Please design the fitting that holds a camera boom's post square to a wall-mounted board.

Everything counts from the board's front face, on the post's axis. The board is 12 mm plywood with an 8 mm hole. The post is a 6 mm steel tube that may measure up to 6.1; it stands straight out into the room. Against the board's back lies a plate 1.52 mm thick that cannot turn. Its hole is 6.2 mm in diameter, narrowed to 5.1 mm between two flats. There is room behind it for a tool.

A camera cable of 1.6 mm runs down the post and out behind the board, through a soft liner of 3 mm outside diameter that must stay put.

The boom weighs 0.11 kg. Taken at its far end, 237 mm out, that bends the fitting with 0.26 N m, and the camera's offset twists it with about 0.07 N m. One is needed, for indoors.

Bending goes into the board through a flange, and twist into the keyed plate through flats. I turn the foot from 6061 bar, so flange, shank and thread come out true to one another.

The flange is 14 mm wide and 4 thick, with a coned edge. Below it a 7.9 mm shank enters the board by 10 mm. It stops short of the 12 mm thickness, so the nut clamps plywood and doesn't bottom on the shank.

The post is bonded into a socket 6.13 wide and 10 deep. Beside it the shank's wall is 0.9 mm; 260 N mm on its 31 mm³ section modulus is about 8 MPa.

An M6 stud, 9 mm long, passes the plate and a 5 mm nut: 12 + 1.5 + 5 = 18.5 of the 19 mm that shank and stud have together. Two milled flats, 5 mm across, fit the plate's hole. The 2.9 mm bore grips the 3 mm liner.

The part in build123d (millimetres):

```python
"""Boom foot."""

from build123d import *

EDGE_BREAK = 0.3  # lead-in of the post's socket
TUBE_SEAT = 6.13
FOOT_CHAMFER = 0.8
FOOT_CONE = 2.5
FOOT_D, FOOT_T, FOOT_HOLE, FOOT_SHANK_L, FOOT_STUD_L, FOOT_SOCKET, FOOT_BORE = 14, 4, 8, 10, 9, 10, 2.9
FOOT_FLATS = 5
FOOT_FLATS_L = 8.5
UPRIGHT = (Align.CENTER, Align.CENTER, Align.MIN)
HANGING = (Align.CENTER, Align.CENTER, Align.MAX)
FOOT_SHANK_D, FOOT_STUD_D = FOOT_HOLE - 0.1, 6

with BuildPart() as foot:
    Cylinder(FOOT_D / 2, FOOT_T, align=UPRIGHT)
    chamfer(foot.edges().group_by(Axis.Z)[-1], FOOT_CONE)
    Cylinder(FOOT_SHANK_D / 2, FOOT_SHANK_L, align=HANGING)
    Cylinder(FOOT_STUD_D / 2, FOOT_SHANK_L + FOOT_STUD_L, align=HANGING)  # M6
    chamfer(foot.edges().group_by(Axis.Z)[0], FOOT_CHAMFER)
    Hole(FOOT_BORE / 2)
    with Locations((0, 0, FOOT_T)):
        CounterSinkHole(TUBE_SEAT / 2, TUBE_SEAT / 2 + EDGE_BREAK, FOOT_SOCKET, 90)
    with Locations((0, 0, -FOOT_SHANK_L - FOOT_STUD_L)):
        with GridLocations(FOOT_FLATS + 2, 0, 2, 1):
            Box(2, FOOT_STUD_D, FOOT_FLATS_L, align=UPRIGHT, mode=Mode.SUBTRACT)

result = foot.part
```
